The moving end of a cable chain has to be carried on a router's carriage, beside the Z motor.

Datum: x to the rear and y to the left of the Z screw's axis, z up from the carriage's top plate.

- M4 threads in the plate at x 7 and 19, y 38.5.
- The chain's end sits at z 102, 43 wide in x about x 68, with M4 screws at x 63 and 73, y 38.5.
- The motor and its mount fill x and y to ±28.5, from the plate up.
- The chain's lower run lies from x 46.5 rearward, up to z 29.
- At the end of travel the part's left edge, at y 47, presses a switch lever at x 26 to 41, z 3 to 7.
- A hand may grab it with 150 N, in any direction.

400 a year.

A narrow strip has to climb between the motor and the chain's lower run. It is laser-cut, bent twice into a Z and powder coated.

The width is 17, from y 30 to the switch plane at 47, which leaves 1.5 to the motor. The post stands at x 38.5 to 43.5, 3 mm ahead of the lower run. The foot reaches forward to the two threads and the arm goes back under the whole 43 mm of the chain's end.

The worst grab is 150 N forward and up at the arm's rear end. That end lies 70.5 mm behind the screw hole at x 19 and 97 mm above the foot, so the lever is 120 mm and makes 18 N m in the foot. At the hole, (17 - 4.5) x 5² / 6 = 52 mm³ gives 345 MPa. S355 yields at 355 and holds that at 5 mm thick, with only 3% to spare; soft deep-drawing sheet would not.

Inside radii are 7.5, one and a half times the thickness. The corners are rounded by 4 for hands.

The model, in CadQuery:

```python
"""X chain bracket. Its middle lies on y = 0 here, which is y 38.5 from the Z screw's axis; x and z are the brief's."""

import math
import cadquery as cq

CLEARANCE = {3: 3.4, 4: 4.5, 5: 5.5, 6: 6.6, 8: 9}


def row(count, pitch):
    return [(k - (count - 1) / 2) * pitch for k in range(count)]


GANTRY_X = 417  # front edge of the uprights
FOOT_H = 30
BASE_Z = FOOT_H
Y_AXIS_Z = BASE_Z + 33
UPRIGHT_T = 15
UPRIGHT_Y = 248
BLOCK_UP = 21
CROSS_T = 12  # the plate under the bed
CROSS_Z = Y_AXIS_Z + BLOCK_UP
UPRIGHT_Z = CROSS_Z + CROSS_T
EDGE_Y = UPRIGHT_Y + UPRIGHT_T / 2
UPRIGHT_H = 275
COVER_T = 2
BEAM_Z = UPRIGHT_Z + UPRIGHT_H
X_AXIS_U = 91
X_AXIS_V = 195
X_AXIS_X, X_AXIS_Z = GANTRY_X + X_AXIS_U, UPRIGHT_Z + X_AXIS_V
CARRIAGE_H = 132
CHAIN_PITCH = 31
CHAIN_H = 22
CHAIN_W = 43
CHAIN_BOLT = 15.5
CHAIN_BOLT_PITCH = 10
CHAIN_FOOT = 2.5  # under the fixed end, so that the links pass over screw heads
X_CHAIN = dict(lower=15, turns=5, upper=8)


def chain_pins(lower, turns, upper):
    """Each pivot from the fixed end on, with the heading of the link that follows it."""
    headings = [0] * lower + [180 * k / turns for k in range(1, turns)] + [180] * (upper + 1)
    x, y, pins = 0, 0, []
    for a in headings:
        pins.append((x, y, a))
        x, y = x + CHAIN_PITCH * math.cos(math.radians(a)), y + CHAIN_PITCH * math.sin(math.radians(a))
    return pins


POST_T = 5
POST_R = 7.5
STRAP_CORNER = 4
X_CHAIN_U = 100  # middle of the chain on the uprights
X_CHAIN_AT = (GANTRY_X + X_CHAIN_U, EDGE_Y - CHAIN_BOLT, BEAM_Z + COVER_T + CHAIN_FOOT + CHAIN_H / 2)
_, X_CHAIN_RISE, _ = chain_pins(**X_CHAIN)[-1]
CHAIN_BOLTS = row(2, CHAIN_BOLT_PITCH)
Z_AHEAD = 59
Z_AXIS_X = X_AXIS_X - Z_AHEAD
Z_TOP = X_AXIS_Z + CARRIAGE_H / 2
TOP_T = 12
X_BRACKET_W, X_BRACKET_TOE, X_BRACKET_POST, X_BRACKET_SCREWS = 17, 0, 41, (7, 19)
X_BRACKET_H = X_CHAIN_AT[2] + X_CHAIN_RISE - CHAIN_H / 2 - Z_TOP - TOP_T
X_CHAIN_BEHIND = X_CHAIN_AT[0] - Z_AXIS_X
X_BRACKET_END = X_CHAIN_BEHIND + CHAIN_W / 2
X_BRACKET_HOLES = [(x, 0) for x in X_BRACKET_SCREWS]
X_BRACKET_CHAIN_HOLES = [(X_CHAIN_BEHIND + x, 0) for x in CHAIN_BOLTS]

OUTER_R = POST_R + POST_T
POST_FRONT = X_BRACKET_POST - POST_T / 2
POST_BACK = X_BRACKET_POST + POST_T / 2

# bent sheet, seen from the side
bracket = (
    cq.Workplane("XZ")
    .moveTo(X_BRACKET_TOE, 0)
    .lineTo(POST_BACK - OUTER_R, 0)
    .tangentArcPoint((OUTER_R, OUTER_R))
    .lineTo(POST_BACK, X_BRACKET_H - OUTER_R)
    .tangentArcPoint((POST_R, POST_R))
    .lineTo(X_BRACKET_END, X_BRACKET_H - POST_T)
    .lineTo(X_BRACKET_END, X_BRACKET_H)
    .lineTo(POST_FRONT + OUTER_R, X_BRACKET_H)
    .tangentArcPoint((-OUTER_R, -OUTER_R))
    .lineTo(POST_FRONT, OUTER_R)
    .tangentArcPoint((-POST_R, -POST_R))
    .lineTo(X_BRACKET_TOE, POST_T)
    .close()
    .extrude(X_BRACKET_W / 2, both=True)
)

# rounded corners at both ends
bracket = bracket.edges("|Z").edges("<X or >X").fillet(STRAP_CORNER)

# M4 clearance holes in both flanges
result = (
    bracket.copyWorkplane(cq.Workplane("XY", origin=(0, 0, X_BRACKET_H)))
    .pushPoints(X_BRACKET_HOLES + X_BRACKET_CHAIN_HOLES)
    .hole(CLEARANCE[4])
)
```
